The control box of a portable 230 V car-charging lead lies on wet ground. This is its lower half. Millimetres from the underside's centre, y toward the vehicle cable, z up.

- Lid: rim at z 40, 202 long, 92.5 wide at y ±100, 84.5 at y 0, corners R14. Its 3 mm deep groove, 1.2 to 3.2 in from the edge, holds a 2 mm gasket to squeeze 25%.
- M3 x 10 screws rise into the lid at (±33, ±88) and (±31, 5). Rubber plugs, 7.9 mm across and 5 long, shut their wells from below.
- Power board: underside at z 10, screwed at x ±32, y -70, -6, 70.
- Cables, 8.5 mm at -y, 14 mm at +y, on x 0, z 20, in grommets for 18 mm holes. Saddles at y ±87, screws 26 apart, flatten jackets 15% against 100 N pull.
- Rating label: 50 x 90 mm, the 90 along y, R3, 0.2 thick, glued into the middle of the underside.
- Car's wheel: 5,000 N, over 150 mm of both sides.
- IP54, -25 to +40 C, 30,000 a year.

The base must pass a wheel's load to the ground and keep rain off a mains board. It is injection moulded in flame-retardant PC-ABS, with walls and floor of 2.8 mm. Along the sides the rims touch on 1.2 mm, outside the lid's groove: 5,000 / (2 x 150 x 1.2) = 14 MPa.

A tongue on the rim, 1.2 mm wide and 1.5 mm high, leaves 1.5 mm of groove for the 2 mm gasket. The rims then meet, so the screws can't crush it further.

Six towers have 7 mm wells that end 3 mm below the seam, so the 10 mm screws reach 7 mm into the lid. The wells lie inside the gasket and the screw heads don't seal, so each well needs its rubber plug, 0.9 mm oversize, to keep water out. The board's six bosses have blind holes, with 1.5 mm of floor left closed against water.

Slides core the 18 mm entries. Behind each, two bosses and a cradle rib hold the jacket under its saddle. Gussets on the bosses run along the cable, in line with the pull.

The part in CadQuery (millimetres):

```python
"""Base."""

from math import cos, radians, sin, tan
import cadquery as cq

DRAFT = 0.6
CORD_D, CABLE_D, FILM, SQUEEZE = 8.5, 14, 0.2, 0.15  # squeeze of grommets and clamps on a jacket
TAP_D = 2.5
BOSS_D = 6.5
BOX_L = 200
BOX_W = 92.5
WAIST = 84.5
BOW = 1
BOX_R = 14
SEAM = 40
WALL = 2.8
BOX_DRAFT = 2
EDGE_R = 2.5
TONGUE = (1.6, WALL, 1.5)
CORNER_SCREWS, WAIST_SCREWS = [(x, y) for x in (-33, 33) for y in (-88, 88)], [(-31, 5), (31, 5)]
CASE_SCREWS = CORNER_SCREWS + WAIST_SCREWS
WELL_D = 7
WELL_TOP = SEAM - 3
TOWER_D = 10.8
ENTRY_Z = 20
ENTRY_D = 18
SADDLE, SADDLE_T, SADDLE_W, SADDLE_HOLES, CLAMP_Y, JACKET_ENDS = (3.6, -45, 2.4, 45, 8.5), 1.9, 10, 13, 87, (-79, 75)
SADDLE_RISE = 3 * SADDLE_T * (1 - cos(radians(SADDLE[3]))) + SADDLE[2] * sin(radians(SADDLE[3]))
RATING_LABEL = (50, 90, 3)
POWER_Z = 10
POWER_SCREWS = [(x, y) for x in (-32, 32) for y in (-70, -6, 70)]


def rise(outline, z0, z1, at=((0, 0),), draft=DRAFT):
    """Drafted bosses, ribs or cored holes that narrow from z0 toward z1. outline: a wire, a diameter, or (x size, y size[, radius])."""
    if isinstance(outline, tuple):
        size, radius = outline[:2], outline[2:]
        outline = cq.Workplane("XY").rect(*size).val()
        if radius:
            outline = outline.fillet2D(radius[0], outline.Vertices())
    elif not isinstance(outline, cq.Wire):
        outline = cq.Workplane("XY").circle(outline / 2).val()
    solid = cq.Workplane("XY").add(outline).toPending().extrude(abs(z1 - z0), taper=draft).val()
    if z1 < z0:
        solid = solid.mirror("XY")
    return cq.Workplane("XY").newObject([solid.moved(cq.Location(cq.Vector(x, y, z0))) for x, y in at])


def bowed(widths, ys, bow, radius):
    """An outline with arched sides and ends and round corners, alike to both sides of x = 0."""
    (a, b, c), (y0, y1, y2) = [w / 2 for w in widths], ys
    outline = (
        cq.Workplane("XY")
        .moveTo(-a, y0)
        .threePointArc((0, y0 - bow), (a, y0))
        .threePointArc((b, y1), (c, y2))
        .threePointArc((0, y2 + bow), (-c, y2))
        .threePointArc((-b, y1), (-a, y0))
        .close()
        .val()
    )
    return outline.fillet2D(radius, outline.Vertices())


def plan(inset=0.0):
    return bowed([w - 2 * inset for w in (BOX_W, WAIST, BOX_W)], (inset - BOX_L / 2, 0, BOX_L / 2 - inset), BOW, BOX_R - inset)


def band(outer, inner, height):
    """A ring that follows the seam."""
    return cq.Workplane("XY").add([plan(outer), plan(inner)]).toPending().extrude(height)


def clamp_top(d):
    """Height of a saddle's seats above the axis of the cable that it grips."""
    return d / 2 * (1 - SQUEEZE) - SADDLE_RISE


def clamp_bed(d, floor):
    """Two gusseted screw bosses and a cradle rib for a cable along y, its axis on z = 0"""
    bosses = [(-SADDLE_HOLES, 0), (SADDLE_HOLES, 0)]
    cable = cq.Workplane("XZ", origin=(0, 0, d / 2 * SQUEEZE)).circle(d / 2).extrude(SADDLE_W / 2, both=True)
    return (
        rise((2 * SADDLE_HOLES, 2), floor, -d / 5)
        .union(rise(BOSS_D, floor, clamp_top(d), bosses))
        .union(rise((1.8, 13), floor, -3, bosses))
        .cut(cable)
        .cut(rise(TAP_D, clamp_top(d), floor, bosses))
    )


CLAMPS = [(-CLAMP_Y, CORD_D), (CLAMP_Y, CABLE_D)]
END_WALL = BOX_L / 2 + BOW - (SEAM - ENTRY_Z) * tan(radians(BOX_DRAFT))

base = rise(plan(), SEAM, 0, draft=BOX_DRAFT).faces("<Z").edges().fillet(EDGE_R)
base = base.union(band(*TONGUE).translate((0, 0, SEAM)))
room = rise(plan(WALL), SEAM, WALL, draft=BOX_DRAFT).faces("<Z").edges().fillet(WALL / 3)
base = base.cut(room)

# screw towers tied to the walls, board bosses, clamp beds and the label's seat
base = (
    base.union(rise(TOWER_D, WALL, SEAM, CASE_SCREWS))
    .union(rise((1.8, 7.5), WALL, SEAM - 8, [(x * 0.94, y * 1.07) for x, y in CORNER_SCREWS]))
    .union(rise((6.5, 1.8), WALL, SEAM - 8, [(x * 1.19, y) for x, y in WAIST_SCREWS]))
    .cut(rise(WELL_D, 0, WELL_TOP, CASE_SCREWS))
    .cut(rise(3.4, SEAM, WELL_TOP, CASE_SCREWS, draft=0))
    .union(rise(BOSS_D, WALL, POWER_Z, POWER_SCREWS))
    .cut(rise(TAP_D, POWER_Z, 1.5, POWER_SCREWS))
)
for y, d in CLAMPS:
    base = base.union(clamp_bed(d, WALL - ENTRY_Z).translate((0, y, ENTRY_Z)))
base = base.union(rise((CABLE_D, 1.8), WALL, ENTRY_Z - CABLE_D / 2, [(0, JACKET_ENDS[1] + 3)]))  # the cable's jacket ends on this rest, off the board
base = base.cut(rise(tuple(v + 1 for v in RATING_LABEL), 0, FILM + 0.1))
for s in (-1, 1):
    base = base.cut(cq.Workplane("XZ", origin=(0, s * END_WALL, ENTRY_Z)).circle(ENTRY_D / 2).extrude(2 * WALL, both=True))

result = base
```
